This is the upper left side member of a welded machine frame. It ties two corner posts together and carries one side of a plastic hood, in which a heavy steel chamber hangs.

Datum: front end, top face, outer side face.
- The posts are 25 x 25 x 4 mm angles. Their facing edges are 675 mm apart, and their tops and outer faces are flush with the rail's.
- Two hood feet, 27 x 24 mm, stand on top, centred 12.5 mm in, at 192 and 662 mm. Each has a pilot for a 4.8 mm tapping screw driven from below. The feet may be 0.9 mm out of place.
- A valve bracket lies on top, with two 5.5 mm holes 12.5 mm in, at 571 and 593 mm. It is screwed down from above, before the hood goes on.
- An M4 earth lug sits 12.5 mm in, at 627 mm.
- Load: 200 N down, at worst all on the front foot.
- Indoors, with alcohol splashes. 40 a year.

The rail needs a flat top for feet and bracket, and a side face that lines up with the posts. An equal angle gives both, so I use the posts' own section, 25 x 25 x 4 mm in S235, sawn to 675 mm. One leg lies flat on top and the other hangs down flush outside.

With 200 N on the front foot the bending moment is 200 x 192 x 483 / 675 = 27.5 N m. The section keeps about 570 mm³ at the screw hole, so the stress is 48 MPa, a fifth of yield.

The two hood holes are 6.6 mm, which gives a 4.8 mm screw the 0.9 mm of play each way that the feet need. The bracket and earth holes are tapped M4 straight through the 4 mm leg, so nobody has to hold a nut underneath. All five lie on one line, 12.5 mm in, so one drilling set-up does them. The rail is welded in and powder coated with the frame; threads and earth point stay bare.

CAD program (FreeCAD, mm):

```python
"""Left rail: x = 0 on the outer side face, z = 0 on the top face, y = 0 at mid-length; the front end is at y = -337.5."""

import FreeCAD as App
import Part
from FreeCAD import Vector

DOWN = Vector(0, 0, -1)
SIDES = (-1, 1)

WIDE = {4: 5.5, 4.8: 6.6}  # holes that take up the scatter of the welded frame and hood
FRAME_X, FRAME_FRONT, FRAME_REAR = 203, -357, 368
POST = 25
FRAME_WALL = 4
POST_X = FRAME_X - POST / 2
FRAME_MID = (FRAME_FRONT + FRAME_REAR) / 2
SIDE_SPAN = FRAME_REAR - FRAME_FRONT - 2 * POST
HOOD_BLOCK_Y = (-140, 330)
VALVE_RAIL_Y = 250
VALVE_RAIL_SCREW_Y = [VALVE_RAIL_Y + y * 11 for y in SIDES]
RAIL_EARTH = (-POST_X, 295)


def holes(d, depth, places, along):
    return [Part.makeCylinder(d / 2, depth, Vector(x, y, 0), along) for x, y in places]


def angle_section(start, length, u, v):
    """An equal angle along y with its heel on start and its legs toward u and v."""
    points = [
        (0, 0),
        (POST, 0),
        (POST, FRAME_WALL),
        (FRAME_WALL, FRAME_WALL),
        (FRAME_WALL, POST),
        (0, POST),
        (0, 0),
    ]
    section = Part.makePolygon([start + Vector(u * x, 0, v * z) for x, z in points])
    return Part.Face(section).extrude(Vector(0, length, 0))


side = -1
screws = [RAIL_EARTH]

heel = side * FRAME_X
screws = [*screws, *[(side * POST_X, y) for y in VALVE_RAIL_SCREW_Y]]

part = angle_section(Vector(0, -SIDE_SPAN / 2, 0), SIDE_SPAN, -side, -1)
part = part.cut(
    holes(WIDE[4.8], FRAME_WALL, [(side * POST_X - heel, y - FRAME_MID) for y in HOOD_BLOCK_Y], DOWN)
    + holes(4, FRAME_WALL, [(x - heel, y - FRAME_MID) for x, y in screws], DOWN)
)

result = part
Part.show(result)
```
